- Foot under a rear leg of a drone that lands upright on grass or tarmac.
- The leg ends in a socket whose plate is 50 × 34 × 3 mm with 10 mm corners. The plate's underside is 43 mm above the ground and level.
- Landing: two feet may take the aircraft's whole weight of 52 N, about 26 N each. Drift adds 28 N sideways at the plate.
- The foot sits 340 mm behind the aircraft's balance point, and the aircraft tends to be tail-heavy, so mass here is unwelcome.
- It should give a little on hard ground.
- Twenty a year.

A block of foam spreads the landing over soft ground. At 110 × 72 × 40 mm it would weigh 47 g solid, too much so far aft, so it is celled from below.

Six cells, 28 × 27 mm and 32 mm deep, take out 20 g. They leave 6 mm webs, a rim of 6 to 7 mm, and an 8 mm roof, 6 mm under the plate. The inner webs run under the socket's plate, so the leg's load goes straight down into them and doesn't punch through the roof. About 3,800 mm² of sole remain: 26 N is 0.007 MPa, against some 2 MPa for this foam, which leaves room for a hard landing.

The block alone wouldn't give on hard ground: foam this strong has a modulus of some 50 MPa, so 26 N shortens it by less than 0.01 mm, and ten times as much by 0.05 mm. So a 5 mm pad of soft EVA foam, of 45 kg/m³ and 2 g, is glued under the whole sole. It gives some 0.1 mm at 26 N, and over 1 mm at ten times the load: 260 N on 3,800 mm² is 0.07 MPa, which squeezes such foam by about a quarter. With the pad, the 40 mm block holds the plate 43 mm above the ground. The model below is the block without its pad.

The plate sits in a recess 2 mm deep with 0.2 mm of play, which takes the sideways push on its edges as well as on the glue.

Cells with 9 mm corners suit a stout router bit that reaches 32 mm deep. They are cut first, and the outside after. The pad is glued on last. The top edge has a 3 mm chamfer.

The model, in FreeCAD:

```python
"""Rear foot."""

import FreeCAD as App
import Part
from FreeCAD import Vector

PLAY = 0.2
FOOT, FOOT_R, FOOT_EDGE = (110, 72, 40), 6, 3  # stands on a 5 mm pad of soft EVA foam, glued under the whole sole
FOOT_CELLS, FOOT_CELL, FOOT_CELL_R, FOOT_WEB = (3, 2), (28, 27, 32), 9, 6  # the rear feet are celled from below, since they lie behind the centre of gravity
SOCKET_PLATE = (50, 34, 3)
SOCKET_R = 10
SOCKET_SUNK = 2


def rounded_box(length, width, height, radius, centre=Vector(0, 0, 0)):
    """Box with rounded upright edges, centred in x and y on the given point of its base."""
    box = Part.makeBox(length, width, height, centre - Vector(length / 2, width / 2, 0))
    middle = centre.z + height / 2
    upright = [e for e in box.Edges if abs(e.CenterOfMass.z - middle) < 0.01]
    return box.makeFillet(radius, upright)


def make_foot():
    block = rounded_box(*FOOT, FOOT_R)
    top_edges = [e for e in block.Edges if e.CenterOfMass.z > FOOT[2] - 0.01]
    block = block.makeChamfer(FOOT_EDGE, top_edges)
    socket = rounded_box(SOCKET_PLATE[0] + 2 * PLAY, SOCKET_PLATE[1] + 2 * PLAY, SOCKET_SUNK,
                         SOCKET_R + PLAY, Vector(0, 0, FOOT[2] - SOCKET_SUNK))
    return block.cut(socket)


def foot_cells():
    cells = []
    for i in range(FOOT_CELLS[0]):
        for j in range(FOOT_CELLS[1]):
            x = (i - (FOOT_CELLS[0] - 1) / 2) * (FOOT_CELL[0] + FOOT_WEB)
            y = (j - (FOOT_CELLS[1] - 1) / 2) * (FOOT_CELL[1] + FOOT_WEB)
            cells.append(rounded_box(*FOOT_CELL, FOOT_CELL_R, Vector(x, y, 0)))
    return cells


block = make_foot().cut(foot_cells())

result = block
Part.show(result)
```
